- Four of these hold the two heads of an air cylinder parallel and 22.10 mm apart, one round each tie bolt.
- Tie bolts: 6-32, 3.51 mm across, on a 39.62 mm circle. Each pulls 1.57 kN, and the spacer may have to carry all of it.
- Head holes: the bolt passes through a 3.8 mm hole with a 0.2 mm chamfer in one head and a tapped hole in the other.
- Room: a barrel 30.42 mm across stands on the centre line, which leaves 4.6 mm from the bolt's axis.
- The set of four must match in length, because the barrel between the heads is gripped by only 0.05 mm.
- Exposed to workshop air and handling. 4,800 a year.

Length is what matters here, so the part is a plain tube: 6061-T6, sawn, then faced in matched sets to 22.10 mm and anodised.

An outside diameter of 6.35 mm leaves 1.4 mm to the barrel. The 3.86 mm bore passes the bolt with 0.35 mm to spare.

The outer edges are broken by 0.2 mm and the bore's mouths by 0.3 mm, so no burr can hold a head off its seat. The end face that remains runs from 4.46 to 5.95 mm across, about 12 mm². With the whole bolt load on it the stress is 1570/12.2 = 129 MPa, under half the alloy's yield. Both ends are alike, so it cannot go in the wrong way round.

The model, in build123d:

```python
"""Spacer."""

from build123d import *

IN = 25.4
body_length = 2.06 * IN
edge = 0.2  # broken edges and hole mouths
lead_in = 0.3  # chamfer where one piece enters another
front_t = 0.5 * IN
rear_t = 0.69 * IN
spacer_d = 0.25 * IN
spacer_bore = 0.152 * IN
spacer_length = body_length - front_t - rear_t
STANDING = (Align.CENTER, Align.CENTER, Align.MIN)


def underside(z=0):
    """A face at height z that looks down; angles on it run the other way round."""
    return Plane((0, 0, z), x_dir=(1, 0, 0), z_dir=(0, 0, -1))


def chamfered_hole(d, depth=None, mouth=edge):
    CounterSinkHole(d / 2, d / 2 + mouth, depth, counter_sink_angle=90)


with BuildPart() as spacer:
    Cylinder(spacer_d / 2, spacer_length, align=STANDING)
    chamfer(spacer.edges().filter_by(GeomType.CIRCLE), edge)
    with Locations(Plane.XY.offset(spacer_length), underside()):
        chamfered_hole(spacer_bore, mouth=lead_in)

result = spacer.part
```
